- Drives one axis of a light indoor gantry or its hoist. Each machine has three, so 900 a year.
- Mates with an acetal wheel: 24 teeth on a 4.1° right-hand helix, normal module 1, 20° pressure angle, 8 mm wide, greased. Shafts cross at 90°, 19.03 mm apart; the wheel's middle is 30 mm from the motor's face.
- Sits on a 6 mm motor shaft that ends 32 mm from that face, with a flat 0.5 mm deep from 8 mm onwards.
- Motor: 3,000 rpm, 0.045 N·m, 0.09 N·m at peak. Its bearings take 100 N of thrust.
- With the motor off, a hanging load must not turn the wheel.
- Room: from 5 to 50 mm from the motor's face.

To hold a load without a brake the worm needs a shallow thread: single start on a 14 mm pitch diameter. Its lead angle is 4.1°, and the lead is π / cos 4.1° = 3.15 mm. Friction of 0.1, or 5.7°, locks it; the limit is about 0.07, so holding is to be tested with fresh grease. The price is efficiency, which I take as 0.4.

At peak the wheel gives 0.09 × 24 × 0.4 = 0.86 N·m. On its 12 mm radius that is 72 N of thrust, within the motor's 100 N.

Free-cutting brass turns and threads quickly, does not rust and runs well against acetal. The thread is 20 mm long and 16 across, centred on the wheel. Its root is 11.5 mm, which leaves 2.75 mm of wall round the bore.

A plain hub, 12 mm long and 12 across, points to the motor. An M3 set screw in it bears on the shaft's flat, clear of the thread.

CAD program (build123d, mm):

```python
"""Worm. Single start, right hand. z = 0 is the middle of the thread, 30 mm from the motor's face, with the motor toward -z; there the groove faces -x."""

from math import radians, tan
from build123d import *

MODULE = 1
WORM_D = 14
LEAD = 3.15
MOTOR_SHAFT = 6
WORM_HUB, WORM_HUB_D, WORM_THREAD = 12, 12, 20
Y = Vector(0, 1, 0)
CUT = Mode.SUBTRACT


def outline(plane, corners, radius=0):
    """A polygon; a corner's third number is its own radius."""
    with BuildSketch(plane) as sketch:
        Polygon(*[c[:2] for c in corners], align=None)
        for c in corners:
            if r := (c[2] if len(c) > 2 else radius):
                fillet(sketch.vertices().sort_by_distance((c[0], c[1], 0))[0], r)
    return sketch.sketch


def spin(profile, mode=Mode.ADD):
    """Revolves (radius, height) corners about Z."""
    revolve(outline(Plane.XZ, profile), Axis.Z, mode=mode)


def drill(places, way, d, depth, point=False):
    """Holes that enter at the places; with a point they end in the drill's cone."""
    with Locations(*[Plane(p, z_dir=way) for p in places]):
        Cylinder(d / 2, depth, align=(Align.CENTER, Align.CENTER, Align.MIN), mode=CUT)
        if point:
            with Locations((0, 0, depth)):
                Cone(d / 2, 0, d / 2 / tan(radians(59)), align=(Align.CENTER, Align.CENTER, Align.MIN), mode=CUT)


def ends(r, start, end, c=0.5):
    """The corners of a round length with a chamfer at each end."""
    return [(r - c, start), (r, start + c), (r, end - c), (r - c, end)]


def sleeve(profile, bore, c=0.3):
    """A turned piece with a through bore, chamfered at both mouths."""
    r, a, b = bore / 2, profile[0][1], profile[-1][1]
    spin([(r + c, a), *profile, (r + c, b), (r, b - c), (r, a + c)] if c else [(r, a), *profile, (r, b)])


def worm_profile():
    half, hub = WORM_THREAD / 2, WORM_HUB_D / 2
    return [(hub - 0.5, -half - WORM_HUB), (hub, 0.5 - half - WORM_HUB), (hub, -half), *ends(WORM_D / 2 + MODULE, -half, half, 1.5)]


WORM_ROOT = WORM_D / 2 - 1.25 * MODULE
WORM_GAP = LEAD / 2 - 2.5 * MODULE * tan(radians(20))  # width of the groove's floor

top = WORM_D / 2 + MODULE + 0.3
wide = WORM_GAP / 2 + (top - WORM_ROOT) * tan(radians(20))
section = outline(Plane.XZ, [(-WORM_ROOT, -WORM_GAP / 2), (-WORM_ROOT, WORM_GAP / 2), (-top, wide), (-top, -wide)])
turn = Solid.sweep(section.face(), Edge.make_helix(LEAD, LEAD, WORM_D / 2).rotate(Axis.Z, 180), is_frenet=True)
with BuildPart() as worm:
    sleeve(worm_profile(), MOTOR_SHAFT)
    for k in range(-4, 4):
        add(turn.moved(Pos(0, 0, k * LEAD)), mode=CUT)
    drill([(0, 0, -(WORM_THREAD + WORM_HUB) / 2)], -Y, 3, WORM_HUB_D)

result = worm.part
```
